- Drives a servo's output gear, so it carries the highest tooth force in the train.
- Turns on a fixed 2 mm m6 pin. Datum: top of another gear on the same pin. A brass thrust face closes the room at height 7.9 mm.
- Output gear: bronze, 27 teeth, module 0.6, 20°, shift -0.4, heights 0.1 to 5.3, centre distance 10.8. Reduction 3 : 1.
- Driving wheel: heights 5.7 to 7.7. Its hole is a 4.5 mm bore with spaces for 9 teeth of module 0.6, 5.18 across the tips.
- A neighbouring hub, 9 mm in diameter, stands 9 mm from the pin.
- Stall torque 0.77 N m; 260 rpm unloaded; greased.
- Bores under 3 mm cannot be lapped after hardening.
- Yearly need: 200,000.

The force at the teeth is 0.77 / 0.0027 = 285 N, which calls for a hard flank. The pinion is 16MnCr5, turned, reamed, hobbed and case-hardened to 60 HRC.

The wheel lies above the output gear, so the joint is at the top. There the nine teeth are turned down to 5.2 mm diameter over 2.1 mm and pressed into the wheel, 0.02 tight. Below, 5.6 mm of full teeth cover the output gear's 5.2 mm face.

A shift of +0.4 reduces undercut and thickens the roots. The tips are 7.08 across, which leaves nearly 1 mm to the neighbouring hub. The roots are 4.38, so 1.2 mm of rim remains round the bore.

The m6 pin is 0.002 to 0.008 over size, so the 2.03 bore gives 0.022 to 0.028 of play on it. A closer fit would need lapping after the quench. This play shows at the output, and I accept it.

CAD program (CadQuery, mm):

```python
"""Third pinion. z = 0 is its underside, 0.1 above the brief's datum. In the levels below, that datum is at 29.8."""

from math import acos, cos, degrees, pi, radians, sin, tan
import cadquery as cq

PRESSURE_ANGLE = 20
SHIFT = 0.4

# A pinion whose cut-down teeth are pressed into its wheel, which their broad lands centre. Levels are (from, to).
MODULE = 0.6
COUNT = 9
HUB_Z = (35.5, 37.5)
PINION_Z = (29.9, 37.6)
SPIGOT_D = 5.2
PIN_D = 2
PIN_PLAY = 0.03
GEAR_BORE = PIN_D + PIN_PLAY

pitch_r = MODULE * COUNT / 2
tip_r = pitch_r + MODULE * (1 + SHIFT)
root_r = tip_r - 2.25 * MODULE


def polar(r, angle):
    return r * cos(radians(angle)), r * sin(radians(angle))


def tooth_outline():
    """Involute teeth, one of them centred on +x."""
    pressure = radians(PRESSURE_ANGLE)
    base_r = pitch_r * cos(pressure)
    pitch = 360 / COUNT

    def half(r):
        roll = acos(min(base_r / r, 1))
        thick = pi / 2 + 2 * SHIFT * tan(pressure)
        return degrees(thick / COUNT + tan(pressure) - pressure - tan(roll) + roll)

    radii = [base_r + (tip_r - base_r) * (k / 4) ** 1.5 for k in range(5)]
    foot = half(base_r)
    outline = cq.Workplane("XY").moveTo(*polar(root_r, -foot))
    for k in range(COUNT):
        mid = k * pitch
        outline = (
            outline
            .lineTo(*polar(base_r, mid - foot))
            .spline([polar(r, mid - half(r)) for r in radii[1:]], includeCurrent=True)
            .threePointArc(polar(tip_r, mid), polar(tip_r, mid + half(tip_r)))
            .spline([polar(r, mid + half(r)) for r in radii[-2::-1]], includeCurrent=True)
            .lineTo(*polar(root_r, mid + foot))
            .threePointArc(polar(root_r, mid + pitch / 2), polar(root_r, mid + pitch - foot))
        )
    return outline.close()


# From and to, on the pinion, of the cut-down teeth: through the wheel's hub to the nearer end.
start, end = HUB_Z[0] - PINION_Z[0], PINION_Z[1] - PINION_Z[0]

spigot_cut = (
    cq.Workplane("XY", origin=(0, 0, start))
    .circle(tip_r + 1)
    .circle(SPIGOT_D / 2)
    .extrude(end - start)
)

result = (
    tooth_outline()
    .extrude(PINION_Z[1] - PINION_Z[0])
    .cut(spigot_cut)
    .faces("<Z")
    .workplane(origin=(0, 0, 0))
    .hole(GEAR_BORE)
)
```
